Keep a bearing pair in its housing at the top of a vertical ball screw. The housing is 76 mm across, with four 6.6 mm through holes on a 65 mm circle; the bearing's outer ring, 47 mm across, ends flush with its top face. Measured from that face and the screw's axis, a shaft nut 32 mm across and 6 mm high turns in the middle, and a belt pulley 100 mm across turns from 12 mm up. If the lift drives down onto its end stop, the screw pushes the bearing upward with up to 1,400 N. The column is closed and dry. Yearly need: 120.

The cap must hold the outer ring, clear the turning nut and stay under the pulley. A flat ring cut by laser from 3.04 mm DC01 does all three, tumbled and zinc plated.

The bore is 40 mm: 4 mm of air around the nut, and a 3.5 mm wide lip over the bearing's outer ring. The outside is 80 mm. Four 6.6 mm holes on the 65 mm circle let long M6 screws clamp cap and housing together.

The thickness is squeezed from above. With 6 mm screw heads the stack is 9 mm high, which leaves 3 mm under the pulley. It is still strong enough: 1,400 N spread round the lip, 10.75 mm inside the screw circle, gives 1,400 / (π × 43.5) × 10.75 × 6 / 3.04² = 71 MPa.

The model, in CadQuery:

```python
"""Bearing cap."""

import cadquery as cq

HEAVY = 3.04
FREE = {3: 3.4, 4: 4.5, 5: 5.5, 6: 6.6, 8: 9, 10: 11}
HOUSING_D = 76

result = (
    cq.Workplane("XY")
    .circle((HOUSING_D + 4) / 2)
    .circle(40 / 2)
    .extrude(HEAVY)
    .faces(">Z")
    .workplane(origin=(0, 0, HEAVY))
    .polarArray(65 / 2, 45, 360, 4)
    .hole(FREE[6])
)
```
